Three of these axles carry the planet gears of a small gearbox, so 4,500 are needed a year. Each sits in 7 mm reamed holes through two carrier walls, the first from 0 to 3.4 mm and the second from 16.6 to 20 mm, with at least 1 mm free beyond either outer face. Between the walls fourteen needle rollers, 2 mm thick and 11.8 mm long, run directly on it inside a planet bored 11.025 mm, at 1,600 rpm in grease and under up to 1,235 N, and it must neither turn nor creep out.

The surface is also the needles' inner race, so the pin is 100Cr6, turned, hardened and ground. One diameter, 7.02 mm, serves both walls and the needles. It is 0.02 mm tight in both walls, which holds it without a clip, and it leaves the needles 0.005 mm of play in the planet.

Even with the whole load at mid-span, bending is 1,235 x 13.2/4 = 4,080 Nmm, or 120 MPa, low for this steel. The length of 20 mm fills both walls and ends flush.

The first millimetre tapers down by 0.6 mm on the diameter, so the pin finds each hole and does not shave it when pressed in.

The model, in CadQuery:

```python
"""Planet pin. It is pressed in with its tapered end first."""

import cadquery as cq

PRESS = 0.02
CAGE_L = 20
PIN_HOLE, PIN_LEAD = 7, (0.3, 1)
PIN_D = PIN_HOLE + PRESS

result = (
    cq.Workplane("XZ")
    .polyline([
        (0, 0),
        (PIN_D / 2 - PIN_LEAD[0], 0),
        (PIN_D / 2, PIN_LEAD[1]),
        (PIN_D / 2, CAGE_L),
        (0, CAGE_L),
    ])
    .close()
    .revolve(360, (0, 0, 0), (0, 1, 0))
)
```
